Middle shell of a rover's wheel and steering drive, 24 a year. Heights run from the output face.

- Front: the bearing shell has a 78 mm bore, a 100 mm flange with its face at 32, and twelve M3 threads on a 94 mm circle, the first 15° from the angle reader.
- Our shell clamps the bearing's 65 mm outer ring, whose back is at 23.5, touching it only outside 58 mm.
- Inside turn a 55 mm magnet ring, at 25 to 30, and a flexing steel cup of 50.4 mm.
- The 70 mm gear ring, 7.5 wide, seats at 51 with twelve M3 screws on 62 mm. A 3.5 mm motor plate of the same diameter follows it.
- Rear: the carrier centres an 86 mm end at 66, with six M4 screws on 78 mm.
- The 5 mm reader enters radially at 27.5.

Loads: 70 N m of torque, 212 N m of tilt. Mass matters.

Everything here is concentric, so I turn it from 6061. The cup runs on the bearing, so the gear has to be true to the nose, which fits the bearing shell with 0.01 mm of play; the barrel has 0.1 mm in the carrier and can't centre it. I therefore cut the nose, the barrel and the 70 mm gear seat in one chucking, with the blank held by a stub in front of the nose. The barrel then holds the part while the stub comes off and the nose is faced.

The nose has to clamp the bearing, so the flange must not touch first. I start it at 32.2, which leaves 0.2 mm open, and the twelve screws press the nose on the ring. The tilt pulls the worst screw with about 4 × 212 / (12 × 0.094) = 750 N; an M3 tightened to 1 N m holds roughly 1.7 kN. The lip that presses on the ring has a 58 mm bore, 1.5 mm clear of the magnet ring.

Between 41.5 and 51 the bore narrows to 54 mm. That land clears the cup and gives depth for the gear ring's M3 threads. In front of it, grooves of 67 and 79 mm take out metal that carries little, leaving 3.4 mm of barrel wall. A 5.5 mm cross hole lets the reader in.

The model, in build123d:

```python
"""Gear housing."""

import math
from collections import namedtuple
from functools import cache
from build123d import *

SEAT_FIT = 0.1  # play of a drive in its milled seat
CLOSE = 0.01
HOUSING_D, FLANGE_D, RING_PCD, RING_SCREWS = 86, 100, 94, 12
SPLIT_Z = 32
FLANGE_T = 4
BACK_Z = 66
NOSE_D, FLANGE_GAP = 78, 0.2  # the flanges stay apart, so that the ring screws (1 N m) press the gear housing's nose on the bearing's outer ring
MOUNT_PCD, MOUNT_SCREWS = 78, 6
SEAL_OD = 58
ROLLER_W = 10
ROLLER_Z = 13.5
SHIM = 0.5
CLAMP_Z = ROLLER_Z + ROLLER_W
DISC_Z = CLAMP_Z + SHIM
CUP_Z = DISC_Z + 5.5
SPLINE_SCREWS = 12
Gear = namedtuple("Gear", "ratio teeth_d boss_d bore cup_pcd cup_screw spline_z spline_d spline_w spline_pcd spline_screw clock barrel_d motor_z rated peak")
SIZE_20 = Gear(ratio=100, teeth_d=50.8, boss_d=32, bore=16, cup_pcd=24, cup_screw=(5, 16), spline_z=CUP_Z + 21.5, spline_d=70, spline_w=7.5, spline_pcd=62, spline_screw=3,
               clock=0, barrel_d=HOUSING_D, motor_z=65.5, rated=40, peak=70)  # strain wave set of wheel and steering
CUP_ROOM, RELIEFS = 54, [(67, 28, 41.5), (79, 36, 41.5)]  # the gear housing's bore; diameter and ends of the grooves that lighten it
SLEEVE_D = 55
READER_Z = 27.5
READER_FLAT = 49
READER_D = 5
PITCH = {3: 0.5, 4: 0.7, 5: 0.8, 6: 1.0, 12: 1.5}
CLEAR = {3: 3.4, 4: 4.5, 5: 5.5, 6: 6.6}
DOWN = (Align.CENTER, Align.CENTER, Align.MAX)


def polar(r, degrees):
    return r * math.cos(math.radians(degrees)), r * math.sin(math.radians(degrees))


def ring_of(pcd, count, start=0):
    return [polar(pcd / 2, start + k * 360 / count) for k in range(count)]


def outline(corners):
    """A flat shape through corners (x, y). A third number rounds that corner; a negative one chamfers it."""
    with BuildSketch() as shape:
        Polygon(*[c[:2] for c in corners], align=None)
        for x, y, size in (c for c in corners if len(c) > 2):
            corner = shape.vertices().sort_by_distance((x, y, 0))[0]
            fillet(corner, size) if size > 0 else chamfer(corner, -size)
    face = shape.sketch.face()
    return face if face.normal_at().Z > 0 else -face


def turned(corners):
    """Adds the body of revolution about z with these (radius, z) corners to the piece."""
    revolve(Plane.XZ * outline(corners), Axis.Z)


def on_top(points, z):
    return Locations(*[(x, y, z) for x, y in points])


def drilled(d, depth):
    Cylinder(d / 2, depth, align=DOWN, mode=Mode.SUBTRACT)


@cache
def blind_thread(d, depth):
    core, bottom = (d - PITCH[d]) / 2, -depth - 2 * PITCH[d]
    with BuildPart() as hole:
        turned([(0, 0), (d / 2, 0), (d / 2, -depth), (core, -depth), (core, bottom), (0, bottom - 0.6 * core)])
    return hole.part


def tapped(d, depth):
    """A blind tapped hole, with the tap drill's run-on and point."""
    add(blind_thread(d, depth), mode=Mode.SUBTRACT)


RING_HOLES = ring_of(RING_PCD, RING_SCREWS, 15)
MOUNT_HOLES = ring_of(MOUNT_PCD, MOUNT_SCREWS, 30)
READER_PLACE = Plane(origin=(READER_FLAT, 0, READER_Z), z_dir=(1, 0, 0), x_dir=(0, 1, 0)).location


def spline_holes(gear):
    return ring_of(gear.spline_pcd, SPLINE_SCREWS, gear.clock)


def gear_housing(gear, back, room):
    """room: the corners of its inside, from the circular spline's seat down to the lip that holds the bearing."""
    nose, barrel, flange = (NOSE_D - CLOSE) / 2, (gear.barrel_d - SEAT_FIT) / 2, SPLIT_Z + FLANGE_GAP
    with BuildPart() as housing:
        turned([(SEAL_OD / 2, CLAMP_Z, -0.3), (nose, CLAMP_Z, -0.4), (nose, flange), (FLANGE_D / 2, flange, -0.3), (FLANGE_D / 2, SPLIT_Z + FLANGE_T, -0.3),
                (barrel, SPLIT_Z + FLANGE_T), (barrel, back, -0.4), (gear.spline_d / 2, back, -0.4), (gear.spline_d / 2, gear.spline_z), *room])
        with on_top(RING_HOLES, SPLIT_Z + FLANGE_T):
            drilled(CLEAR[3], FLANGE_T)
        with Locations(READER_PLACE):
            drilled(CLEAR[READER_D], READER_FLAT - SLEEVE_D / 2)
    return housing.part


gear, ((d, low, high), (wide, step, _)) = SIZE_20, RELIEFS
with BuildPart() as housing:
    add(gear_housing(gear, BACK_Z, [(CUP_ROOM / 2, gear.spline_z), (CUP_ROOM / 2, high), (wide / 2, high), (wide / 2, step), (d / 2, step), (d / 2, low), (SEAL_OD / 2, low)]))
    with on_top(spline_holes(gear), gear.spline_z):
        tapped(3, 6.5)
    with on_top(MOUNT_HOLES, BACK_Z):
        tapped(4, 12.5)

result = housing.part
```
